- Shuts the crimped contacts into the back of a connector housing and takes the push of mating, 60 N in all.
- Datum, mm: centre of the housing's back face; x across, y up, depth rearward.
- The housing's snap arms have inner faces at x ±15.3 and, 3.5 wide at x 2.1, at y -31. A rib stands at y 31. Barbs catch at depth 9.5.
- Large contacts at (-8.55, -13.2), (4.15, -13.2), (-4.15, -25.3), (8.55, -25.3): barrel 5.5, collar 6.7 x 1.3, tail 9.5 behind the collar's front. The collar's front lies at depth 4, but at 0 for the last, the earth. Leads are 5.3 thick. Contacts enter from the front.
- Signal contacts, 24 places in four rows of six at 3.8 x 3.3 pitch round y 1.3, the rows shifted in x by -0.95 and +0.95 in turn from the lowest up: body 2, barrel 1.4.
- Nine size 12 places above, 3.7 bores: three rows of three at 7.6 x 6.7 pitch round y 20.1, the middle row shifted in x by +1.9, the others by -1.9.
- Up to 280 V between poles; V-0. 3,000 a year.

One contact type has to sit at two depths, and the step that does it belongs here. Each large bore has a recess 6.9 wide for the collar: 5.45 deep for the poles and 1.45 for the earth, so the collar has 0.15 of play. Behind it a bore that narrows to 5.7 passes the lead but not the collar.

The bores run on through silos 16 long. A pole's tail ends at 13.5, so its bare metal stays 2.5 inside the plastic.

The rest is a plate 2.5 thick. Holes of 1.5 let the signal barrels through and hold their 2 mm bodies. Rails 1.3 thick run back to depth 9.35 for the side barbs, with a stub for the end arm; this keeps the walls even instead of making a thick block.

It is moulded in PBT-GF30 V0, stiff and flame retardant, with slight draft on rails and silos. At 30.3 x 61.7 it clears arms and rib by 0.15.

The model, in build123d:

```python
"""Contact retainer. Its front face lies on z = 0, and depth runs toward -z."""

from build123d import *

POWER = [((i - 0.5) * 12.7 + side * 2.2, y) for side, y in ((-1, -13.2), (1, -25.3)) for i in range(2)]
AUX = [((i - 1 + side / 4) * 7.6, 20.1 + j * 6.7) for j, side in ((-1, -1), (0, 1), (1, -1)) for i in range(3)]
SIGNAL_Y = 1.3
SIGNAL_TOP = 11
SIGNAL = [((i - 2.5 - (-1) ** j / 4) * 3.8, SIGNAL_Y + (j - 1.5) * 3.3) for j in range(4) for i in range(6)]
EARTH_NOSE, LIVE_NOSE, AUX_NOSE, SIGNAL_NOSE, END_PLAY = 14, 10, 12, 7, 0.15
POWER_CAVITIES = [(places, 16, nose, 6.2, 4.2, 6) for places, nose in ((POWER[:3], LIVE_NOSE), (POWER[3:], EARTH_NOSE))]
SMALL_CAVITIES = [(AUX, 14, AUX_NOSE, 4.2, 2.8, 3.7), (SIGNAL, SIGNAL_TOP, SIGNAL_NOSE, 2.4, 1.3, 2.1)]
ARM_X = 15.3
ARM_END = 31
ARM_W = 8.5
ARM_PITCH = 12.2
ARMS = [(side * ARM_X, top - i * ARM_PITCH, turn, ARM_W) for side, top, turn in ((1, 8.6, 0), (-1, 19.5, 180)) for i in range(3)]
ARMS += [(2.1, -ARM_END, -90, 3.5)]  # place, turn, width
ARM_L = 9.5
RETAINER_T, RETAINER_WALL, RETAINER_PLAY, SILO_D, SILO_L = 2.5, 1.3, 0.15, 8.8, 16
CONTACT_D = 5.5
CONTACT_NOSE = EARTH_NOSE
CONTACT_COLLAR_D = 6.7
CONTACT_COLLAR_L = 1.3
DOWN = (Align.CENTER, Align.CENTER, Align.MAX)


def retainer_bores():
    """The rooms of the size 8 sockets: each collar's step keeps the nose at the end of its cavity, and the silo carries the lead."""
    with BuildPart() as rooms:
        for places, _, nose, *_ in POWER_CAVITIES:
            with Locations(*places):
                Cone(CONTACT_D / 2 + 0.1, CONTACT_D / 2 + 0.25, SILO_L, align=DOWN)
                Cone(CONTACT_COLLAR_D / 2 + 0.1, CONTACT_COLLAR_D / 2 + 0.15, CONTACT_NOSE - nose + CONTACT_COLLAR_L + END_PLAY, align=DOWN)
    return rooms.part


x, y, rail = ARM_X - RETAINER_PLAY, ARM_END - RETAINER_PLAY, ARM_L - RETAINER_PLAY
with BuildPart() as retainer:
    with BuildSketch():
        Rectangle(2 * x, 2 * y)
    extrude(amount=-rail, taper=0.6)
    # hollow it to a plate, a rail down each side and a stub for the end arm
    with BuildSketch(Plane.XY.offset(-RETAINER_T)):
        Rectangle(2 * (x - RETAINER_WALL), 4 * y)
        with Locations((ARMS[-1][0], -y)):
            Rectangle(ARMS[-1][3], 2 * RETAINER_WALL, mode=Mode.SUBTRACT)
    extrude(amount=-rail, taper=-0.6, mode=Mode.SUBTRACT)
    with Locations(*POWER):
        Cone(SILO_D / 2 - 0.2, SILO_D / 2, SILO_L, align=DOWN)
    add(retainer_bores(), mode=Mode.SUBTRACT)
    for places, *_, d in SMALL_CAVITIES:
        with Locations(*places):
            Cylinder(d / 2 - 0.3, RETAINER_T, align=DOWN, mode=Mode.SUBTRACT)

result = retainer.part
```
